This piece pulls a cage's square tube, 20 to 30 mm, against two rubber pads. Take its pivot as datum, y rearward, z up.

- It pivots on a nut 25.4 wide, on 6 mm shoulder screws. The nut's screw ends up to 47 behind the pivot.
- Two cam rollers on M5 studs steer it, one each side, at y -22, z 11. They tilt it 27 degrees down to pass under the tube.
- It moves between cheeks 39 apart.
- The pads' faces lie at y 46 at zero stroke. Ahead of them a jaw comes down to z 1, and the hook passes below.
- The gap to the pads must be 31 there, and the tube must be able to rock 10 degrees each way.

Worst load: 760 N rearward at one edge, 16 above the pivot. Steel cages, dry halls. We build 60 a year.

The nut and its screw need the middle, so the hook is a fork. Two arms, 6.2 thick, leave a gap of 26 and join in a solid tip 38.4 wide. That leaves 0.3 to each cheek.

Under the jaw the arms are only 10 deep, and pass it by 2. If one arm takes the whole 760 N, with the load 22 above its middle, the stress is 16.7 N m / 103 mm³ + 760 / 62 = 174 MPa. In bar this thick C45 yields at about 305, so it does without hardening. Zinc keeps rust off.

The throat is crowned with a radius of 60 between flanks that slope 10 degrees, so a tube rocks without prying. The lower flank also undercuts the corner, which clears a tube that sits low.

It is milled from flat bar, half of the outline from each flank, then the gap. The pivot is a 6 mm hole; the tail is tapped M5 for the rollers.

CAD program (build123d, mm):

```python
"""Hook. Its pivot, the brief's datum, lies here at y 387, z 104; y points rearward and z up."""

import math
from build123d import *

LEFT = (1, 0, 0)
REAR = (0, 1, 0)
UP = (0, 0, 1)
FLOAT = 10
SCREW_Z = 104
PIVOT_Y = 387
PIN_D = 6
TAIL = (-22, 11)
HOOK_X = (13, 19.2)
HOOK_FLOOR, HOOK_TIP, HOOK_TOP, MILLED_R = (93, 103), (464, 474), 139, 3.2
CROWN_Z, CROWN_R = 120, 60  # the throat is crowned, so that the tube rocks in it on a ramp
UNDER = (Align.CENTER, Align.CENTER, Align.MAX)


def at(x, y, z, way=UP):
    """A place whose z axis points out of the face."""
    return Plane((x, y, z), x_dir=REAR if abs(way[0]) == 1 else LEFT, z_dir=way).location


def hole(places, d, depth, lead_in=0):
    with Locations(*places):
        Cylinder(d / 2, depth, align=UNDER, mode=Mode.SUBTRACT)
        if lead_in:
            Cone(d / 2, d / 2 + lead_in, lead_in, align=UNDER, mode=Mode.SUBTRACT)


def outline(plane, points, radii=0):
    """A closed polygon with a radius at each corner."""
    radii = radii if isinstance(radii, (list, tuple)) else [radii] * len(points)
    with BuildSketch() as sketch:
        Polygon(*points, align=None)
        for point, radius in zip(points, radii):
            if radius:
                fillet(sketch.vertices().sort_by_distance((*point, 0))[0], radius)
    return plane * sketch.sketch


def mirrored(half):
    """The corners of an outline, from those on one side of its middle."""
    return half + [(-u, v) for u, v in half[::-1]]


TAIL_AT = (PIVOT_Y + TAIL[0], SCREW_Z + TAIL[1])
FLOAT_SLOPE = math.tan(math.radians(FLOAT))


def hook_gap():
    """The nut and its screw lie between the arms."""
    return outline(Plane.XY, mirrored([(HOOK_X[0], TAIL_AT[0] - 14), (HOOK_X[0], HOOK_TIP[0] - 12)]), 6.5)


def hook_outline(corner=MILLED_R):
    (under, floor), (throat, tip), (tail_y, tail_z) = HOOK_FLOOR, HOOK_TIP, TAIL_AT
    crest = throat - CROWN_R * (math.hypot(1, FLOAT_SLOPE) - 1)
    crown = [(crest + abs(z - CROWN_Z) * FLOAT_SLOPE, z) for z in (HOOK_TOP, CROWN_Z, floor)]  # the lower flank undercuts the corner, which so clears a low tube
    line = [(tail_y - 6, tail_z + 6), (tail_y - 6, tail_z - 6), (PIVOT_Y - 7, tail_z - 6), (PIVOT_Y - 7, SCREW_Z - 7), (PIVOT_Y + 12, under), (tip, under), (tip, HOOK_TOP),
            *crown, (PIVOT_Y + 14, floor), (tail_y + 8, tail_z + 6)]
    return outline(Plane.YZ, line, [5.5, 5.5, corner, 6.5, 20, 8, 2, 4, CROWN_R, corner, 20, 10])


outer = HOOK_X[1]
with BuildPart() as hook:
    extrude(hook_outline(), amount=outer, both=True)
    extrude(hook_gap(), amount=HOOK_TOP, dir=UP, mode=Mode.SUBTRACT)
    hole([at(outer, PIVOT_Y, SCREW_Z, LEFT)], PIN_D, 2 * outer)
    hole([at(outer, *TAIL_AT, LEFT)], 5, 2 * outer)

result = hook.part
```
